We need 120,000 landing legs a year, four to a quadcopter. Datum: the centre of a level seat under an arm, x outboard, millimetres. The seat has M2.5 threads at (7, ±12.8) and (-13.5, 0), for upright screws with 6 mm heads, and a 9.5 hole at the datum for a lead. It is sunk 1.2 deep, in a recess whose rim follows the leg's flange and clears it by 0.14 at the seat. The foot's socket lies on an axis through the datum that leans 29° outboard. It has a 12 bore, 6 deep, with its floor 146.6 down the axis. A key in it, 3.7 high, stands 5.1 inboard of the axis, and a 2.9 thread-forming screw rises 7.5 through its floor. A landing puts 90 N upward on the foot, 68 outboard of the datum; a knock puts 35 N inboard, 137.5 below it. One leg in four holds a compass board: 92 long, 1 thick, 11.2 wide, 15.2 over its top 30. It stands across the plane of the lean, its top 4.3 down the axis. Outdoor use on grass.

Bending from the landing grows toward the seat, so the leg is a tube in three steps, from 19.8 mm at the top to 11.8 at the foot. Steps also let one core draw out along the axis. ABS is tough enough and moulds cheaply at this number.

With the load under the foot's middle, the worst section is under the first step, 42 mm down: 90 N x 48 mm = 4.3 N m. The wall is 1.6 mm, but 2 mm in the plane of the lean there, which gives 17 MPa with the axial force, against about 40 MPa yield. A cone inside and a small blend outside soften that step.

A 3 mm flange takes the three screws. Their holes are square, because the mould opens along the leg, 29° off the screws, and each half can then core one side.

The closed end has a flat, 4.9 mm from the axis, for the foot's key, and a boss with a 2.3 mm pilot, 9 mm deep. Ribs inside hold the compass board at its head and tip.

The part in CadQuery (millimetres):

```python
"""Leg."""

import math
import cadquery as cq

SEAM = 154  # above the floor
RIB = 1.0
DRAFT = 1.0
LEG_Z = -16.5
LEG_SPLAY = 29
FOOT_TOP = 14.5
FOOT_SOCKET = 6
LEG_LENGTH = (SEAM + LEG_Z - FOOT_TOP) / math.cos(math.radians(LEG_SPLAY)) + FOOT_SOCKET
LEG_STEPS = ((42, 19.8, 18.8), (98, 16.2, 15.1), (LEG_LENGTH, 12.8, 11.8))  # end along the axis, upper and lower diameter
LEG_WALL = 1.6
LEG_OVAL_WALL = 2  # of the second step in the plane of the splay, in which a landing bends it
LEG_FUNNEL = (12, 20)  # diameter and angle of the cone by which the top step's bore runs into the second's
LEG_COVE = (0.5, 1.2)  # width and length of the blend under the top step
LEG_EDGE = 0.8  # rounds the lower edge of each step
LEG_FIN = (17, 5)  # how far the top step flares outward, and the radius of its nose
LEG_BOSS = (5.6, 9)  # in the closed end, for the foot's screw
LEG_FLAT = (4.9, 4)  # keys the foot
FLANGE_T = 3
FLANGE_LEAN = 1  # its edge is drafted along the leg
GATE_FLAT = 16.1  # from the leg's axis to a flat on one ear, which keeps the gate's vestige off the seat's rim
LEG_SCREW = (7, 12.8)  # the pair beside the leg, from its axis
LEG_HEEL = -13.5  # the third screw
LEG_HEAD = 6  # across the screws' flanged heads
LEG_HOLE = 2.8
FOOT_PILOT = 2.3  # thread-forming screw 2.9
COMPASS = (11.2, 92, 1.0)  # a long board: its socket lies in the leg's mouth, its sensor at the end of the second step
COMPASS_AT = (-1.3, COMPASS[1] + 0.1 + LEG_WALL - LEG_STEPS[1][0])  # x and z of its top in the leg
COMPASS_RIBS = (6.8, -12)  # inner edge and top of the ribs that its head is bonded to
COMPASS_GROOVE = (1.45, 5.3, 8)  # x, inner edge and length of the ribs that its tip stands between


def tan(degrees):
    return math.tan(math.radians(degrees))


def polar(radius, degrees):
    return radius * math.cos(math.radians(degrees)), radius * math.sin(math.radians(degrees))


def corners(x, y):
    """A place mirrored into the four quarters."""
    return [(-x, -y), (x, -y), (x, y), (-x, y)]


def peg(d, start, end, draft=DRAFT):
    """A drafted round along z: diameter d at height start, growing toward height end."""
    height = abs(end - start)
    return cq.Solid.makeCone(
        d / 2, d / 2 + height * tan(draft), height, cq.Vector(0, 0, start), cq.Vector(0, 0, end - start)
    )


def fin(length, thickness, start, end, draft=DRAFT / 2):
    """A drafted rib along x: length by thickness at height start, growing toward height end."""
    grow = 2 * abs(end - start) * tan(draft)
    return (
        cq.Workplane("XY", origin=(0, 0, end))
        .rect(length + grow, thickness + grow)
        .extrude(start - end, taper=draft)
    )


FLANGE_HOLES = [*((LEG_SCREW[0], side * LEG_SCREW[1]) for side in (-1, 1)), (LEG_HEEL, 0)]


def hull(circles):
    """The outline stretched round circles (x, y, radius), listed anticlockwise."""

    def on(circle, degrees):
        x, y, r = circle
        dx, dy = polar(r, degrees)
        return x + dx, y + dy

    following = circles[1:] + circles[:1]
    touch = []
    for (x0, y0, r0), (x1, y1, r1) in zip(circles, following):
        way = math.degrees(math.atan2(y1 - y0, x1 - x0) - math.acos((r0 - r1) / math.hypot(x1 - x0, y1 - y0)))
        touch.append(way)
    outline = cq.Workplane("XY").moveTo(*on(circles[0], touch[-1]))
    for k, circle in enumerate(circles):
        sweep = (touch[k] - touch[k - 1]) % 360
        outline = outline.threePointArc(
            on(circle, touch[k - 1] + sweep / 2), on(circle, touch[k])
        ).lineTo(*on(following[k], touch[k]))
    return outline.close().val()


def flange_outline(grow=0):
    """The plate on top of a leg, about the leg's axis."""
    ear, nose = LEG_HEAD / 2 + FLANGE_LEAN + grow, LEG_FIN[0] + 3
    left, right, heel = ((x - FLANGE_LEAN, u, ear + 0.6 * (u == 0)) for x, u in FLANGE_HOLES)
    return hull([left, (nose, 0, LEG_FIN[1] + 2.5 + grow), right, heel])


LEG_TOP = cq.Plane.XY().rotated((0, LEG_SPLAY, 0))  # the seat, in the leg's own frame: its axis is z
AT_FLANGE_HOLES = [cq.Location(LEG_TOP) * cq.Location((x, y, 0)) for x, y in FLANGE_HOLES]
GATE_AT = LEG_TOP.toWorldCoords((LEG_SCREW[0] - FLANGE_LEAN, GATE_FLAT, 0))


def leg_top_step(wall=0):
    end, upper, lower = LEG_STEPS[0]
    reach, nose = LEG_FIN
    sections = []
    for z, d, out in ((16, upper + 0.4, reach * 1.25), (-end + wall, lower, 0.6)):
        outline = hull([(0, 0, d / 2 - wall), (out, 0, d / 2 - wall - out * (upper / 2 - nose) / (reach * 1.25))])
        sections.append(outline.moved(cq.Location((0, 0, z))))
    return cq.Workplane(obj=cq.Solid.makeLoft(sections, True))


def leg_cove():
    """Blends the second step into the shoulder of the top one."""
    (end, *_), (_, upper, _) = LEG_STEPS[:2]
    (width, length), r = LEG_COVE, upper / 2 - 0.02
    profile = (
        cq.Sketch()
        .polygon([(0, -end), (r + width, -end), (r, -end - length), (0, -end - length), (0, -end)])
        .push([(r + width, -end - length)])
        .ellipse(width, length, mode="s")
    )
    return cq.Workplane("XZ").placeSketch(profile).revolve(360, (0, 0, 0), (0, 1, 0))


def leg_skin():
    leg = leg_top_step().edges("<Z").fillet(LEG_EDGE)
    leg = leg.cut(cq.Workplane(LEG_TOP).workplane(offset=-FLANGE_T / 2).rect(100, 100).extrude(50))
    seat = cq.Location(LEG_TOP)
    flange = cq.Solid.makeLoft(
        [
            flange_outline().moved(seat),
            flange_outline(-FLANGE_LEAN).moved(seat * cq.Location((FLANGE_LEAN, 0, -FLANGE_T))),
        ],
        True,
    )
    leg = leg.union(flange)
    gate = cq.Plane(GATE_AT, (1, 0, 0), (0, *polar(1, -DRAFT)))
    leg = leg.cut(cq.Workplane(gate).rect(100, 100).extrude(10))
    for (start, *_), (end, upper, lower) in zip(LEG_STEPS, LEG_STEPS[1:]):
        leg = leg.union(cq.Solid.makeCone(lower / 2, upper / 2, end - start, cq.Vector(0, 0, -end)))
        leg = leg.edges("<Z").fillet(LEG_EDGE)  # the last one leads into the foot
    leg = leg.union(leg_cove())
    flat = fin(4, 10, LEG_FLAT[1] - LEG_LENGTH, -LEG_LENGTH - 1)
    return leg.cut(flat.translate((-LEG_FLAT[0] - 2, 0, 0)))


def leg_bore():
    """The stepped room in a leg, less the boss of the foot's screw and the ribs that hold the compass board."""
    (first, *_), (second, wide, narrow), (end, upper, lower) = LEG_STEPS
    bore = leg_top_step(LEG_WALL).intersect(cq.Workplane(obj=peg(LEG_FUNNEL[0], -first, first, LEG_FUNNEL[1])))
    bottom, top = LEG_WALL - second, 2 * LEG_WALL - first
    bore = bore.union(
        cq.Workplane("XY", origin=(0, 0, bottom))
        .ellipse(narrow / 2 - LEG_OVAL_WALL, narrow / 2 - LEG_WALL)
        .workplane(offset=top - bottom)
        .ellipse(wide / 2 - LEG_OVAL_WALL, wide / 2 - LEG_WALL)
        .loft(ruled=True)
    )
    bore = bore.union(
        cq.Solid.makeCone(lower / 2 - LEG_WALL, upper / 2 - LEG_WALL, end - second, cq.Vector(0, 0, LEG_WALL - end))
    )
    bore = bore.cut(peg(LEG_BOSS[0], LEG_BOSS[1] - LEG_LENGTH, -LEG_LENGTH))
    back = fin(3.4, 3.6, LEG_FLAT[1] + LEG_WALL - LEG_LENGTH, -LEG_LENGTH)
    bore = bore.cut(back.translate((-LEG_FLAT[0] + 1, 0, 0)))  # backs the flat
    inner, top = COMPASS_RIBS
    x = COMPASS_AT[0] - RIB / 2 + (COMPASS_AT[1] - top) * tan(DRAFT / 2)
    for side in (-1, 1):
        bore = bore.cut(fin(RIB, 4, top, -LEG_STEPS[0][0]).translate((x, side * (inner + 2), 0)))
    (x, inner, length), ledge = COMPASS_GROOVE, LEG_WALL - LEG_STEPS[1][0]
    for u, v in corners(x, inner + 1):
        bore = bore.cut(fin(RIB * 0.8, 2, ledge + length, ledge, 3 * DRAFT).translate((u, v, 0)))
    return bore


def leg_screw_hole():
    """A hole for an upright screw, below z = 0. It is square, so that the mould's halves, which draw along the leg, core one side of it each."""
    return cq.Workplane("XY").rect(LEG_HOLE, LEG_HOLE).extrude(-FLANGE_T).edges("|Z").fillet(0.4)


def leg_pilot():
    return peg(FOOT_PILOT, LEG_BOSS[1] - LEG_LENGTH, -LEG_LENGTH, DRAFT / 2)


def make_leg():
    leg = leg_skin().cut(leg_bore())
    for at in AT_FLANGE_HOLES:
        leg = leg.cut(cq.Workplane(obj=leg_screw_hole().val().moved(at)))
    return leg.cut(leg_pilot())


result = make_leg()
```
